The last gear stage of a robot's wrist hands its torque to a bought reducer. This shaft connects the two. Positions are along its axis from the point where it crosses the driving shaft.

- Mitre gear: bore 8 mm, from 8 to 22 mm, M4 set screw at 18 mm. A selected spacer of 8 mm bore, nominally 1 mm thick, behind the gear sets the mesh.
- Ball bearing 15 × 28 × 7 mm at 25–32 mm. The housing holds its outer ring both ways.
- The reducer's input shaft, 8 mm in diameter with a flat, reaches back to 33 mm. The reducer's rear face is at 54 mm.
- The housing has a port at 42 mm through which a hex key reaches the shaft.
- 1 N m peak, reversing, up to 5,000 rpm, in grease.
- The reducer must pull off forwards.
- 400 a year.

Gear and reducer shaft both measure 8 mm, so one end has to be a journal and the other a socket. I turn the shaft from C45 in two chuckings and grind it under the bearing.

The gear's journal is 8 mm, with a flat 0.5 mm deep for its set screw. Next to it a 17.5 mm collar, from 23 to 25 mm, does two jobs: the mesh spacer bears on one side and the bearing's inner ring on the other. The bearing seat is 15.01 mm, a light press, so the ring does not creep under reversing load.

Beyond the bearing the diameter drops to 14.9 mm, which lets the ring slide on freely up to its seat. The reamed socket is 19 mm deep from the end at 51 mm and takes 18 mm of the reducer's shaft.

An M4 thread at 42 mm lines up with the port. Its set screw bears on the reducer's flat, and once it is loosened the reducer comes off forwards.

The model, in FreeCAD:

```python
"""Pinion shaft, along Z. Its origin is the point where its axis crosses the driving shaft's; its socket takes the reducer's input shaft."""

import math
import FreeCAD as App
import Part
from FreeCAD import Vector

SMALL_PRESS = 0.01
DRILL_POINT = 140  # on the machining centre


def rise(run, angle):
    return run * math.tan(math.radians(angle))


def turned(profile):
    """A round piece from its half section (radius, z), revolved about Z. A third number is a chamfer on that corner."""
    points = []
    for before, corner, after in zip(profile[-1:] + profile[:-1], profile, profile[1:] + profile[:1]):
        here = Vector(corner[0], 0, corner[1])
        if len(corner) > 2:
            for other in (before, after):
                way = (Vector(other[0], 0, other[1]) - here).normalize()
                points.append(here + way * corner[2])
        else:
            points.append(here)
    face = Part.Face(Part.makePolygon(points + points[:1]))
    return face.revolve(Vector(0, 0, 0), Vector(0, 0, 1), 360)


FLAT = 0.5  # depth of the flats under set screws
CROSS_BEARING = (8, 16, 5)
PINION_BEARING = (15, 28, 7)
SHIM = (8, 10.5, 1)
MITRE_FRONT = 8
MITRE_BACK = 22
MITRE_SCREW_Z = 18
PINION_COLLAR = 17.5
PINION_BEARING_X = 25
PINION_END_X = 51
PINION_SLEEVE = 14.9
PINION_SCREW_X = 42
CIRCLIP_X = PINION_BEARING_X + PINION_BEARING[2]
PINION_TAP_D, PINION_TAP_DEPTH = 4, PINION_SLEEVE / 2 - 3


def flat(d, z, length):
    """The cutter for a set screw's flat on a shaft along Z."""
    return Part.makeBox(d, d, length, Vector(d / 2 - FLAT, -d / 2, z - length / 2))


SHAFT_D, FLAT_LENGTH, PINION_JOURNAL = CROSS_BEARING[0], 6, PINION_BEARING[0] + SMALL_PRESS
PINION_PROFILE = [(0, MITRE_FRONT), (SHAFT_D / 2, MITRE_FRONT, 0.5), (SHAFT_D / 2, MITRE_BACK + SHIM[2]), (PINION_COLLAR / 2, MITRE_BACK + SHIM[2], 0.3), (PINION_COLLAR / 2, PINION_BEARING_X),
                  (PINION_JOURNAL / 2, PINION_BEARING_X), (PINION_JOURNAL / 2, CIRCLIP_X), (PINION_SLEEVE / 2, CIRCLIP_X + 1), (PINION_SLEEVE / 2, PINION_END_X, 0.5), (0, PINION_END_X)]
SOCKET_D, SOCKET_DEPTH = 8, 19


def reamed(d, depth, z):
    """The cutter for a reamed blind hole that goes down from z. It ends in the drill's point."""
    r, core, deep = d / 2, (d - 0.2) / 2, depth + 1.5
    return turned([(0, z), (r, z), (r, z - depth), (core, z - depth), (core, z - deep),
                   (0, z - deep - rise(core, 90 - DRILL_POINT / 2))])


shaft = turned(PINION_PROFILE)
shaft = shaft.cut(flat(SHAFT_D, MITRE_SCREW_Z, FLAT_LENGTH))
shaft = shaft.cut(reamed(SOCKET_D, SOCKET_DEPTH, PINION_END_X))
shaft = shaft.cut(Part.makeCylinder(PINION_TAP_D / 2, PINION_TAP_DEPTH, Vector(PINION_SLEEVE / 2, 0, PINION_SCREW_X), Vector(-1, 0, 0)))

result = shaft
Part.show(result)
```
